- Main deck of a small quadcopter: it joins four arms and carries circuit boards above and a battery below.
- Datum: deck centre, x forward, y left, in mm.
- The arms lie on its top face. Their M3 screws pass up through it at (47.87, ±23.86), (41.18, ±12.71), (−46.49, ±17.15) and (−40.19, ±5.78), with 5.7 mm heads below.
- The arms run outward at 59° to x in front and 61° behind, are 11 mm wide at the outer screws, widen inward by 4° on each edge, and end inboard at x 35 and −35.5.
- Boards: M3 holes on 30.5 and 20 mm squares about the datum.
- A 15 mm battery strap wraps round the middle.
- Load: 13 N upward at each of (±78, ±74), with the deck held at the 30.5 mm holes.
- It must not conduct, and weighs at most 15 g.
- 500 a year.

The deck must insulate, stay light and survive bending from both ends. Aluminium conducts, so I rout it from phenolic laminate.

Thickness comes from the section 24 mm behind the centre. The plate is 21.4 mm wide there, and two slanted slots leave 15.2 mm. The rear motors apply 2 × 13 × 54 = 1,404 N mm, which at 3 mm gives 62 MPa against about 100. At 2.5 mm it would be 89 MPa, too close.

The ends follow the arms' edges and run 5.4 mm past the outer screws, so each arm is backed over its whole clamp. Round lobes carry the 30.5 mm holes. Between them the plate narrows to 27 mm, with a straight edge of about 17 mm where the strap sits. The clamp and 30.5 mm holes are 3.2 mm with a 0.3 mm lead-in at both mouths.

The screw heads jut 1.65 mm below the deck, where the strap would pull the battery's soft cells against them. So I stick three strips of solid silicone rubber to the underside once the screws are in, at x −28, 0 and 28. Each is 3 mm thick, 20 mm across the deck and 10 mm along it. They hold the battery 1.35 mm off the heads, and lie clear of them all, even of heads at the 20 mm holes. The deck weighs 12.1 g and the strips 2.2 g, 14.3 g together; a single pad of the same reach would weigh 4.8 g and pass the 15 g.

CAD program (CadQuery, mm):

```python
"""Bottom plate. The origin is at the deck's centre, on its underside.

Rubber strips 3 mm thick, stuck on there at x -28, 0 and 28, keep the battery off the screw heads.
"""

import math
import cadquery as cq


class End:
    def __init__(self, way, angle, reach):
        self.way, self.angle, self.reach = way, angle, reach


MOTOR_X, MOTOR_Y = 78, 74
# toward +x or -x; arm to long axis; motor to outer screw (the "nut" below)
FRONT = End(1, 59, 58.5)
REAR = End(-1, 61, 65)
CLAMP_PITCH = 13  # outer screw to inner screw (the "post" below), along the arm
BOTTOM_T = 3
PLATE_CHAMFER = 0.3
LEAD_IN = 0.3  # at both mouths of each clamp hole
M3_CLEAR = 3.2
SHANK_W = 9
FLARE_START = 14
FLARE_ANGLE = 4
EAR_PAST_NUT, EAR_R = 5.4, 2
INSIDE_R = 1.5
SLOT_W = 2
STACK_LARGE, STACK_SMALL = 30.5, 20  # flight stack patterns, M3
FRONT_HALF_W, MID_HALF_W, REAR_HALF_W = 16, 13.5, 10.7
LOBE_R, LOBE_ANGLE, LOBE_BLEND_R = 3.5, 55, 2.5
SHOULDER_X, SHOULDER_JOIN, SHOULDER_R = 32.5, 3, 8  # the front edge sweeps out from x to the ear, inboard of the nut
CENTRE_SLOT_L, CENTRE_SLOT_W = 18, 5
VENT_START, VENT_PITCH, VENT_COUNT, VENT_ANGLE = (17.4, 2.4), 5.6, 3, 50
VENT_RUN = {FRONT: 7.5, REAR: 5}


def on_frame(end, along, across=0):
    """A point of that end's left arm, in the frame's plan."""
    c, s = math.cos(math.radians(end.angle)), math.sin(math.radians(end.angle))
    return end.way * (MOTOR_X + along * c + across * s), MOTOR_Y + along * s - across * c


def arm_edge(end, side, past_nut):
    """A point on the flared edge of the left arm; side 1 faces the deck's end, -1 its middle."""
    half = SHANK_W / 2 + (FLARE_START - past_nut) * math.tan(math.radians(FLARE_ANGLE))
    return on_frame(end, past_nut - end.reach, side * half)


def edge_at(end, side, y):
    """Where that edge reaches y."""
    (x0, y0), (x1, y1) = arm_edge(end, side, 0), arm_edge(end, side, 1)
    return x0 + (y - y0) / (y1 - y0) * (x1 - x0), y


def both_sides(*points):
    return [(x, side * y) for x, y in points for side in (1, -1)]


def nut_points(*ends):
    return both_sides(*(on_frame(end, -end.reach) for end in ends))


def post_points(*ends):
    return both_sides(*(on_frame(end, -end.reach - CLAMP_PITCH) for end in ends))


def square_points(pitch):
    return both_sides((pitch / 2, pitch / 2), (-pitch / 2, pitch / 2))


def mirrored(corners):
    """The left half's corners, followed by the right half's."""
    return corners + [(x, -y, r) for x, y, r in reversed(corners) if abs(y) > 1e-6]


def rounded(corners):
    """A face through corners (x, y, radius)."""
    outline = cq.Wire.makePolygon([cq.Vector(x, y, 0) for x, y, _ in corners], close=True)
    face = cq.Face.makeFromWires(outline)
    for x, y, radius in corners:
        corner = cq.selectors.NearestToPointSelector((x, y, 0))
        face = face.fillet2D(radius, corner.filter(face.Vertices()))
    return face


def ear(end):
    """The corners of an ear's tip, the one toward the deck's end first."""
    return [(*arm_edge(end, side, EAR_PAST_NUT), EAR_R) for side in (1, -1)]


def clamp_holes(points, d, thickness):
    """Through holes with a lead-in at each mouth, as a tool to take from a plate."""
    r = d / 2
    hole = (
        cq.Workplane("XZ")
        .polyline([
            (0, 0), (r + LEAD_IN, 0), (r, LEAD_IN),
            (r, thickness - LEAD_IN), (r + LEAD_IN, thickness), (0, thickness),
        ])
        .close()
        .revolve(360, (0, 0), (0, 1))
        .val()
    )
    return cq.Workplane("XY").pushPoints(points).eachpoint(lambda loc: hole.moved(loc))


def bottom_screws():
    """The screws whose heads bear on the plate's underside."""
    return nut_points(FRONT, REAR) + post_points(FRONT, REAR) + square_points(STACK_LARGE)


def vent_points(end, side):
    """The middles of a row of slanted slots in the bottom plate."""
    c, s = math.cos(math.radians(VENT_ANGLE)), math.sin(math.radians(VENT_ANGLE))
    x, y = VENT_START
    half = VENT_RUN[end] / 2
    return [(end.way * (x + k * VENT_PITCH + half * c), side * (y + half * s)) for k in range(VENT_COUNT)]


def lobe(x, ahead, behind):
    """The corners of the lobe round a stack hole, between two half widths of the plate."""
    slope = math.radians(LOBE_ANGLE)
    peak = STACK_LARGE / 2 + LOBE_R / math.cos(slope)
    return [
        (x + (peak - ahead) / math.tan(slope), ahead, LOBE_BLEND_R),
        (x, peak, LOBE_R),
        (x - (peak - behind) / math.tan(slope), behind, LOBE_BLEND_R),
    ]


def bottom_outline():
    return rounded(mirrored([
        (*edge_at(FRONT, 1, y=0), INSIDE_R),
        *ear(FRONT), (*arm_edge(FRONT, -1, -SHOULDER_JOIN), SHOULDER_R), (SHOULDER_X, FRONT_HALF_W, SHOULDER_R),
        *lobe(STACK_LARGE / 2, FRONT_HALF_W, MID_HALF_W), *lobe(-STACK_LARGE / 2, MID_HALF_W, REAR_HALF_W),
        (*edge_at(REAR, -1, y=REAR_HALF_W), INSIDE_R), *ear(REAR)[::-1],
        (*edge_at(REAR, 1, y=0), INSIDE_R),
    ]))


part = (
    cq.Workplane(obj=bottom_outline())
    .extrude(BOTTOM_T)
    .faces("|Z").edges().chamfer(PLATE_CHAMFER)
)

openings = (
    cq.Workplane("XY")
    .pushPoints(square_points(STACK_SMALL))
    .circle(M3_CLEAR / 2)
    .extrude(BOTTOM_T)
)
part = part.cut(openings)
part = part.cut(cq.Workplane("XY").slot2D(CENTRE_SLOT_L, CENTRE_SLOT_W).extrude(BOTTOM_T))
for end in (FRONT, REAR):
    for side in (1, -1):
        vents = (
            cq.Workplane("XY")
            .pushPoints(vent_points(end, side))
            .slot2D(VENT_RUN[end] + SLOT_W, SLOT_W, end.way * side * VENT_ANGLE)
            .extrude(BOTTOM_T)
        )
        part = part.cut(vents)

result = part.cut(clamp_holes(bottom_screws(), M3_CLEAR, BOTTOM_T))
```
